- Foot under a polyethylene spray tank. It rests on a load cell, locates the tank and lets a pin hold it down.
- Datum: the tank's flat underside above the centre of the cell's button; z up, x toward the cell's free end.
- The button's top, 12 mm across, is at z = -5.
- The cell's beam is 13 mm wide, from z = -11.5 to -23.5. It ends at x = 8 and runs away toward -x.
- The tank may shift 2.5 mm each way, for moulding scatter and growth in the sun, without pressing on the beam's sides.
- The tank is lowered from above, by eye.
- A 5 mm hand pin with 25 mm grip passes under the beam.
- No hole may pierce the tank.
- The full tank weighs about 24 kg on three feet.
- Pesticide, sun. 75,000 a year.

With no holes allowed in the tank, this foot has to be welded on, so it is HDPE like the tank. A 28 x 30 mm plate at the top gives the hot-plate weld its area.

Below it hangs a U-shaped skirt, 36 mm deep with 3.5 mm walls, open toward the cell's fixed end. The inside is 18 mm wide, which leaves 2.5 mm on each side of the beam and the same past its tip. The last 5 mm flare at 22 degrees and guide the tank on.

The tank's weight rests on a 5 mm thick roof over the button, about 80 N a foot. A 5.1 mm cross hole puts the pin 1.5 mm under the beam, so the pin never disturbs the weighing but stops the tank from lifting.

CAD program (FreeCAD, mm):

```python
"""Tank seat. Hot-plate welded under the tank. It stands on a load cell's button, its flared walls stop the tank sideways and endways, and a pin under the cell holds it down."""

import math
import FreeCAD as App
import Part
from FreeCAD import Vector

Y = Vector(0, 1, 0)
BROW_Z = 508
CELL_Z = 483
CELL_BUTTON = 20
CELL_W = 13
CELL_TIP = 8
SEAT_PLAY, SEAT_WALL, TANK_PIN_D = 2.5, 3.5, 5  # the play takes up the moulding's scatter and its growth in the sun


def oblong(length, width, r, z0, z1):
    """A plate from z0 down to z1 with round corners."""
    plate = Part.makeBox(length, width, z0 - z1, Vector(-length / 2, -width / 2, z1))
    return plate.makeFillet(r, [e for e in plate.Edges if e.BoundBox.ZLength > (z0 - z1) / 2])


def slot(end, far, width, r, z, inset=0):
    """The outline at height z, moved inwards by the inset; the corners at the end are round."""
    end, far, w, r = end - inset, far + inset, width / 2 - inset, r - inset
    k = r * (1 - math.sqrt(0.5))
    a, b = Vector(far, -w, z), Vector(end - r, -w, z)
    c, d = Vector(end, r - w, z), Vector(end, w - r, z)
    e, f = Vector(end - r, w, z), Vector(far, w, z)
    return Part.Wire([
        Part.LineSegment(a, b).toShape(),
        Part.Arc(b, Vector(end - k, k - w, z), c).toShape(),
        Part.LineSegment(c, d).toShape(),
        Part.Arc(d, Vector(end - k, w - k, z), e).toShape(),
        Part.LineSegment(e, f).toShape(),
        Part.LineSegment(f, a).toShape(),
    ])


def prism(size, z0, z1, draft, top=None):
    """The slot of this size at z0, drawn down to z1, narrowing by the draft; it can begin lower, at top."""
    slope = math.tan(math.radians(draft))
    heights = (z0 if top is None else top, z1)
    return Part.makeLoft([slot(*size, z, (z0 - z) * slope) for z in heights], True, True)


SEAT_H = BROW_Z - CELL_Z - CELL_BUTTON
SEAT_HALF_W, SEAT_DEEP = CELL_W / 2 + SEAT_PLAY + SEAT_WALL, SEAT_H + CELL_BUTTON + 11
SEAT_HOLE = Part.makeCylinder(
    (TANK_PIN_D + 0.1) / 2,
    2 * SEAT_HALF_W + 3,
    Vector(0, SEAT_HALF_W + 1, CELL_Z - BROW_Z - TANK_PIN_D / 2),
    -Y,
)
machined = True

half, end = SEAT_HALF_W - SEAT_WALL, CELL_TIP + SEAT_PLAY
seat = oblong(28, 30, 4, 0, -2.5)
seat = seat.fuse(prism((end + SEAT_WALL, -12, 2 * SEAT_HALF_W, 4), 0, -SEAT_DEEP, 0.6, top=-2.5)).removeSplitter()
seat = seat.cut(prism((end, -20, 2 * half, 1), -SEAT_H, -SEAT_DEEP, -0.6))
seat = seat.cut(prism((end, -20, 2 * half, 1), 5 - SEAT_DEEP, -SEAT_DEEP, -22))
if machined:
    seat = seat.cut(SEAT_HOLE)

result = seat
Part.show(result)
```
